An indoor robot's welded aluminium frame needs a piece across its tail, to close the frame and carry the rear axle's pivot and the rear bumper's stops. Sizes are from the centre line (y) and the floor (z).

- Deck underside at z 345. Two 3 mm rails, outer faces at y ±97.4, meet it from z 237 up.
- Pivot bearing unit: two M8 bolts at y ±37.5, z 152.5.
- Rubber buffers with M6 studs at y ±80, z 166, each pushed inward with up to 230 N.
- Two 10 mm bumper sleeves pass through at y ±76, z 135, and sink 3 mm as the bumper moves.
- Two charging leads in 20 mm grommets at y ±48, z 178.
- Rear covers: two M4 screws at y ±50, z 332.
- Bumper arms swing outside y ±106. Keep 100 mm above the floor.
- Hands can reach the lower edge.
- 60 a year.

Everything here but two welded ribs is a hole pattern in one plane, so this is a flat laser-cut blank with no folds. It is 5052-H32, which welds to the rails, 4.76 mm thick.

The plate is 208 mm wide. That leaves 6.6 mm outside each rail for the weld and still clears the bumper arms. It runs from z 110 to 345.

The sleeve openings are upright slots, 11 × 14.5 mm, set 1.5 mm low, so a sleeve can sink without touching. M6 and M4 nuts are pressed in, because the back is hard to reach later. A 132 × 105 mm window opens the middle.

The buffers push 71 mm below the rails' ends: 460 N × 71 mm = 33 N m. Beside the window 76 mm of width remains, which would give 114 MPa in the plate alone. The sheet yields near 193 MPa, but welding softens it to 90 MPa or less beside the rails, so the plate alone is too weak here. A rib therefore stands under each rail's end, 20 mm deep and 3 mm thick, welded to the rail and down the plate's inner face to z 150. The ribs go on in the frame's jig, after the nuts are pressed in. That brings the stress to 34 MPa, and the axle stays 24 mm off the plate there, so it clears the ribs by 4 mm. This spot still needs a load test. Tumbling breaks the edges before powder coating.

The model, in FreeCAD:

```python
"""Tail plate, drawn lying flat: x runs across the robot from its centre line, y is the height from the floor."""

import FreeCAD as App
import Part
from FreeCAD import Vector

WHEEL_R = 152.5

BOOT_SCREWS = [(y, 332) for y in (-50, 50)]
CLEAR = {3: 3.4, 4: 4.5, 5: 5.5, 6: 6.6, 8: 9}
CLINCH = {3: (4.2, 6.3, 1.5), 4: (5.4, 7.9, 2), 5: (6.4, 8.7, 2), 6: (8.7, 11, 4)}             # hole, body, height


def pair(u, v):
    return [(u, v), (-u, v)]


PLATE = 4.76
FLOOR_Z, DECK_Z = 110, 345
RAIL_Y = 95
END_HALF = RAIL_Y + 9
RAIL_FACE, SHEET = RAIL_Y + PLATE / 2, 3.04
RIB_DEPTH, RIB_LOW, RIB_TOP = 20, 150, 237  # a rib stands under each rail's end
BUFFERS, SLEEVES = pair(80, 166), pair(76, 135)
CHARGE_WAYS = pair(48, 178)
PIVOT_BOLTS = pair(37.5, 0)
PIVOT_SCREWS = [(y, z + WHEEL_R) for y, z in PIVOT_BOLTS]
CHARGE_WAY = 20


def block(u0, v0, u1, v1, height):
    """A box standing on the plane z = 0."""
    return Part.makeBox(u1 - u0, v1 - v0, height, Vector(u0, v0, 0))


def upright_edges(shape):
    return [e for e in shape.Edges if e.BoundBox.ZLength > PLATE / 2]


def holes(points, diameter):
    """The cylinders to cut for round holes through the plate."""
    return [Part.makeCylinder(diameter / 2, PLATE + 2, Vector(x, y, -1)) for x, y in points]


def slot(x, y, length, width):
    """The body to cut for an upright slot through the plate, centred on x, y."""
    r = width / 2
    h = length / 2 - r
    z = -1
    right_low, right_top = Vector(x + r, y - h, z), Vector(x + r, y + h, z)
    left_low, left_top = Vector(x - r, y - h, z), Vector(x - r, y + h, z)
    wire = Part.Wire([
        Part.LineSegment(right_low, right_top).toShape(),
        Part.Arc(right_top, Vector(x, y + h + r, z), left_top).toShape(),
        Part.LineSegment(left_top, left_low).toShape(),
        Part.Arc(left_low, Vector(x, y - h - r, z), right_low).toShape(),
    ])
    return Part.Face(wire).extrude(Vector(0, 0, PLATE + 2))


def end_plate(top):
    """The blank, up to the height top, with the holes for the bumper."""
    plate = block(-END_HALF, FLOOR_Z, END_HALF, top, PLATE)
    plate = plate.makeFillet(5, [e for e in upright_edges(plate) if e.CenterOfMass.y < FLOOR_Z + 1])
    cuts = holes(BUFFERS, CLINCH[6][0])
    cuts += [slot(x, y - 1.5, 14.5, 11) for x, y in SLEEVES]  # a sleeve sinks by 3 as the bumper swings in
    return plate.cut(cuts)


plate = end_plate(DECK_Z)
window = block(-66, 215, 66, 320, PLATE)
window = window.makeFillet(15, upright_edges(window))
plate = plate.cut(
    [window]
    + holes(PIVOT_SCREWS, CLEAR[8])
    + holes(CHARGE_WAYS, CHARGE_WAY)
    + holes(BOOT_SCREWS, CLINCH[4][0])
)

# the ribs, welded to the inner face
ribs = [
    block(RAIL_FACE - SHEET, RIB_LOW, RAIL_FACE, RIB_TOP, PLATE + RIB_DEPTH),
    block(-RAIL_FACE, RIB_LOW, SHEET - RAIL_FACE, RIB_TOP, PLATE + RIB_DEPTH),
]

result = plate.multiFuse(ribs).removeSplitter()
Part.show(result)
```
